- Job: stiffens the joint between a level carrying plate and the two steel loops that take one fork of a lift truck.
- Datum: the lower outer edge of the carrying plate, at its front end. The plate is 25 mm thick.
- The loops stand against the plane of that edge, from 55 mm below it to 25 mm above. Along the edge they cover 0 to 90 and 190 to 280 mm. Their corners are rounded to 24 mm, so their sides are flat only from 31 mm below the edge to 1 mm above.
- Inboard, a casting's wall stands 26 mm from that plane.
- Load: half a 1,640 kg robot, 8 kN, acting 110 mm outboard: 0.9 kN·m.
- The plate and the loops are weldable structural steel.
- 200 a year.

The plate's edge alone would meet little but the loops' rounded corners. A strip under the plate, flush with the loops' lower faces, backs the flat of their sides. Welds above and below that flat are at least 32 mm apart, so the moment puts at most 0.9 / 0.032 = 28 kN on them, over 180 mm of length.

The piece is a plain rectangle, 280 × 55 mm, cut from 20 mm S355. It runs the full length, so one strip backs both loops. Counting only the 180 mm behind the loops, its modulus is 180 × 20² / 6 = 12,000 mm³. The whole moment then gives 75 MPa, against 345 MPa yield at this thickness.

At 20 mm it stays 6 mm clear of the casting. It needs no holes, since it is welded to the plate and the loops.

CAD program (FreeCAD, mm):

```python
"""Fork web.

x runs rearward along the carrying plate's edge and y runs up: the brief's datum is at x = -380, y = 55.
z runs through the thickness, and either face may stand against the loops.
"""

import FreeCAD as App
import Part
from FreeCAD import Vector

FORK_T = 25
FORK_WEB_T = 20
FORK_Y = (-380, -100)
LOOP_H = 80

thickness = FORK_WEB_T

result = Part.makeBox(FORK_Y[1] - FORK_Y[0], LOOP_H - FORK_T, thickness, Vector(FORK_Y[0], 0, 0))
Part.show(result)
```
